- Job: one of two mirror-image halves, joined back to back as the fixed body of a hand toggle clamp. 100,000 of each hand a year.
- Datum: x from the front pivot towards the user, y outward from the joint plane, z up from the table.
- Pivots: 6.42 mm pins at x 0, z 33.5 and x 40.5, z 27.5, turning with 0.08 mm play. Moving plates rub on the side face at y 3.
- Screws: M6, ISO 273 medium, 10 mm heads, at x −0.25 and 40.75, y 14.
- Load on this half: 2.55 kN at the front pin, forward and 54° up; 1.75 kN at the rear pin, backward and 29° down.
- Stops for a handle in the joint plane: shut, its level edge at z 35.05 above the rear pivot; open, its 7.5 mm radius nose centred at x 18.9, z 32.05.
- Room: y up to 27.
- Damp workshop.

The half must carry two pins above the table and spread their pull to screws at one side, so it is an angle: a 3 mm upright and a 3 mm foot, stamped from S235 and zinc plated.

Each pin gets a lobe of 7.5 mm radius around a 6.5 mm hole. The holes are punched undersize and reamed in line once the two halves are spot welded, because a punched hole breaks out too wide for 0.08 mm of play. At the front this leaves 8.5 × 3 mm of steel, so 2,550 N gives 100 MPa across the eye and 132 MPa in bearing, against a yield of 235.

The rear lobe tops out at z 35, 0.05 mm under the shut handle. Between the lobes the edge drops to z 24.5, where the open handle's nose lands.

The foot is 55.5 mm long, flush with the lobes, and reaches y 23.5. The bend has a 3 mm inside radius and ends at y 6, clear of the screw heads, which start at y 9. A rib pressed into the bend stiffens the angle. It sits at mid-length, so the same dies can form the mirrored half.

The part in build123d (millimetres):

```python
"""Base near. Outward from the joint plane, the brief's +y, is -Y here."""

from math import radians, sin
from build123d import *

SHEET = 3
EYE_R = 7.5
PIVOT_D = 6.5
A = (0, 33.5)
D = (40.5, 27.5)
FRONT, REAR = A[0] - EYE_R, D[0] + EYE_R
MIDDLE = (FRONT + REAR) / 2
FOOT_W, FOOT_CORNER_R = 23.5, 4
FOOT_BEND_R = SHEET  # the least that this steel takes
BOLT_D, BOLT_ALONG, BOLT_ACROSS = 6.6, 41, 28  # ISO 273 medium clearance for M6
NOTCH_Z, NOTCH_R = 24.5, 4
NOTCH_REAR_R = 2.5
RIB_LEG, RIB_FLANK = 5, 35
RIB_R, RIB_BLEND_R = FOOT_BEND_R + SHEET, FOOT_BEND_R  # no tighter than the bend


def corner(sketch, x, y):
    return sketch.vertices().sort_by_distance((x, y, 0))[0]


def polar(centre, radius, angle):
    return Vector(centre) + Vector(radius, 0).rotate(Axis.Z, angle)


def upright_outline():
    with BuildSketch() as upright:
        with Locations((FRONT, 0)):
            Rectangle(REAR - FRONT, NOTCH_Z, align=Align.MIN)
        for x, z in (A, D):
            with Locations((x, z / 2)):
                Rectangle(2 * EYE_R, z)
        with Locations(A, D):
            Circle(EYE_R)
            Circle(PIVOT_D / 2, mode=Mode.SUBTRACT)
        fillet(corner(upright, A[0] + EYE_R, NOTCH_Z), NOTCH_R)
        fillet(corner(upright, D[0] - EYE_R, NOTCH_Z), NOTCH_REAR_R)
    return upright.sketch


def foot_outline():
    with BuildSketch() as foot:
        with Locations((MIDDLE, -FOOT_W / 2)):
            Rectangle(REAR - FRONT, FOOT_W)
        fillet(foot.vertices().group_by(Axis.Y)[0], FOOT_CORNER_R)
        with Locations((MIDDLE, -BOLT_ACROSS / 2)), GridLocations(BOLT_ALONG, 0, 2, 1):
            Circle(BOLT_D / 2, mode=Mode.SUBTRACT)
    return foot.sketch


def base_angle(inset):
    """The room in the angle of the near base half, bend and rib included, from inset inside its outer skin."""
    size = 60
    crest = Plane((MIDDLE, -SHEET - RIB_LEG / 2, SHEET + RIB_LEG / 2), x_dir=(1, 0, 0), z_dir=(0, -1, -1))
    radius = RIB_R - SHEET + inset
    with BuildPart() as angle:
        with BuildSketch(Plane.YZ.offset(MIDDLE)) as section:
            with Locations((-inset, inset)):
                Rectangle(size, size, align=(Align.MAX, Align.MIN))
            fillet(corner(section, 0, 0), FOOT_BEND_R + SHEET - inset)
        extrude(amount=size, both=True)
        with BuildSketch(crest) as rib:
            apex = (0, radius / sin(radians(RIB_FLANK)) - RIB_R)
            Polygon(apex, *[polar(apex, size, side * RIB_FLANK - 90) for side in (-1, 1)], align=None)
            fillet(corner(rib, *apex), radius)
        extrude(amount=size, both=True, mode=Mode.SUBTRACT)
        fillet(angle.edges(Select.NEW), RIB_BLEND_R + SHEET - inset)
    return angle.part


with BuildPart() as base:
    extrude(Plane.XZ * upright_outline(), FOOT_W / 3)
    extrude(foot_outline(), NOTCH_Z / 2)
    add(base_angle(0), mode=Mode.INTERSECT)
    add(base_angle(SHEET), mode=Mode.SUBTRACT)

result = base.part
```
